The display's LCD sits behind an opening of 39 x 23 mm in a black ABS front. Design the clear pane that closes it.

Measured from the opening's centre, the front has a recess of 45.6 x 29.6 mm with corners of 3.8 mm radius, 2 mm deep. Its flat floor leaves a ledge 3.3 mm wide round the opening. The pane must be fixed and sealed on that ledge against jets of water, and end flush with the front, so that dirt finds no edge. Gloves and cleaning cloths rub it for years, in sun and at -20 to +60 °C. The whole opening must stay clear. 100,000 a year.

Scratches and sunlight point to acrylic with a hard coat. A flat pane can be laser cut from sheet that is already coated, which saves a mould and a coating step.

The pane is 1.5 mm thick. That leaves 0.5 mm of the recess for a frame of double-sided foam tape, which seals, takes up small unevenness of the ledge and brings the pane flush.

At 45 x 29 mm it has 0.3 mm of play all round, for tolerances and for the different expansion of pane and front. It overlaps the opening by 3 mm on every side, the width of the tape. The 3.5 mm corners follow the recess, so the tape keeps its width there. There are no holes or steps.

The part in CadQuery (millimetres):

```python
"""Window."""

import cadquery as cq

VIEW_W = 39
VIEW_H = 23
TAPE_W = 3
WINDOW_T = 1.5
WINDOW_R = 3.5
WINDOW_W = VIEW_W + 2 * TAPE_W
WINDOW_H = VIEW_H + 2 * TAPE_W

window = (
    cq.Workplane("XY")
    .rect(WINDOW_W, WINDOW_H)
    .extrude(WINDOW_T)
    .edges("|Z")
    .fillet(WINDOW_R)
)

result = window
```
